Above the cooling fins of an outdoor transformer, this panel shuts the housing's inside off from the fins' recess and leads their warm air out to the rear, under a steel header 60 high. From the header's lower inner edge, the tank rim's rear edge is 96 forward and lies 173 to 185 below, with a foam strip on it, 12 high and 8 thick, that is to be pressed to 6; walls inside the housing end 92 forward, and the recess is 1,286 wide between its posts. It bears only wind and the foam's push, stands in warm damp air, and 200 are made a year.

Air rising from the fins would collect in a square corner under the roof. I fold the panel so that its middle slopes at 45°, from 88 forward and 88 down, up to the header's lower edge. The air then turns outwards and leaves under the header.

Below the slope an upright part runs down to 189. That is 4 below the tank rim, so that the bend along its lower edge lies under the foam and the whole strip meets a flat face. Its inner face is 90 forward: that leaves 6 for the foam and stays 2 clear of the inside walls. Above the slope, a 30 upstand lies on the header for welding.

The width of 1,283 leaves 1.5 at each post. Sheet of 2 mm is strong enough for the wind, but by itself too limp for the foam: the panel is held only along the header, and folds along its length do not keep it from bending back from there. Pressed to 6, even a soft closed-cell foam pushes with about 0.2 N per mm of length, which would bend a plain lower edge back by 3.4; the two would settle with the foam still about 7.3 thick. So the lower edge has a 15 lip folded back, and five 2 mm gussets stand behind the panel, 315 apart, each welded to the lip, the upright part, the slope and right across the header's underside. The outer two are 10.5 in from the ends, so that their welds stay within the panel's width. The lip then bows by about 0.1 between gussets and the header's twist adds about 0.3, which leaves the foam within 0.5 of its 6. DC01 folds well and is coated together with the welded housing.

CAD program (FreeCAD, mm):

```python
"""Rear panel. Closes the fin recess above the tank and leads the warm air out; its origin is the header's lower inner edge."""

import math

import FreeCAD as App
import Part
from FreeCAD import Vector

LENGTH, DEPTH, EAVE = 2800, 1000, 2410
SHEET = 2
SOLE_T = 15
CHANNEL_H = 140
BASE_TOP = SOLE_T + CHANNEL_H
FLOOR_TOP = BASE_TOP + SHEET
TUBE_D = 30
POST_W = 60
MULLION_W = 100
HEADER_UNDER = EAVE - POST_W
TAPE_GAP = 3
WIDE = 750
NARROW = 620
DOOR_GAP = 8
DOOR_EDGE = (LENGTH - 2 * WIDE - 2 * NARROW - 3 * DOOR_GAP) / 2
SEAM_1 = DOOR_EDGE + WIDE + DOOR_GAP / 2
SEAM_2 = SEAM_1 + WIDE + DOOR_GAP
SEAM_3 = SEAM_2 + NARROW + DOOR_GAP
TANK_W = 520
TANK_H = 1950
TANK_T = 6
TANK_Y = 560
BOTTOM_T = 8
SKID = (100, 50, 6)
TANK_Z = FLOOR_TOP + SKID[1] + BOTTOM_T
TANK_TOP = TANK_Z + TANK_H
ROOM_W = TANK_W - 2 * TANK_T
RIM_W = 60
COVER_W = ROOM_W + 2 * RIM_W
LIP = 15  # folded back along the lower edge
GUSSET_PITCH, GUSSETS = 315, 5  # they hold the lower edge against the foam


def fillet_bends(shape, points, r):
    """Rounds the edges along x that pass through the given (y, z) points."""
    middles = [Vector(0, y, z) for y, z in points]
    edges = [e for e in shape.Edges if any(e.CenterOfMass.distanceToPoint(m) < 0.01 for m in middles)]
    return shape.makeFillet(r, edges)


RECESS_Y = TANK_Y + COVER_W / 2 + 2 * TAPE_GAP  # the rear panel passes the tank's cover here
RECESS_W = SEAM_3 - SEAM_1 - MULLION_W - 3

back = RECESS_Y - DEPTH + TUBE_D + SHEET
bottom = TANK_TOP - HEADER_UNDER - 2 * SHEET  # the lip's bend lies under the foam
tip = back - SHEET + LIP
rise = SHEET * math.tan(math.radians(45 / 2))  # between the two faces' corners at a 45 degree bend

profile = [
    (back, bottom + SHEET), (back, back), (0, 0), (0, TUBE_D),
    (-SHEET, TUBE_D), (-SHEET, rise), (back - SHEET, back + rise), (back - SHEET, bottom),
    (tip, bottom), (tip, bottom + SHEET),
]
outline = Part.makePolygon([Vector(-RECESS_W / 2, y, z) for y, z in profile + profile[:1]])
panel = Part.Face(outline).extrude(Vector(RECESS_W, 0, 0))

# inside and outside of the three bends
panel = fillet_bends(panel, [profile[0], profile[1], profile[5]], SHEET)
panel = fillet_bends(panel, [profile[2], profile[6], profile[7]], 2 * SHEET)

# gussets from the lip to the header's underside, drawn a little into the sheet so that all is one solid
sunk = SHEET / 4
gusset = [
    (back - sunk, bottom + SHEET - sunk), (back - sunk, back), (-sunk, 0), (TUBE_D, 0),
    (tip - SHEET, bottom + SHEET - sunk),
]
for k in range(GUSSETS):
    x = (k - (GUSSETS - 1) / 2) * GUSSET_PITCH - SHEET / 2
    outline = Part.makePolygon([Vector(x, y, z) for y, z in gusset + gusset[:1]])
    panel = panel.fuse(Part.Face(outline).extrude(Vector(SHEET, 0, 0)))

result = panel
Part.show(result)
```
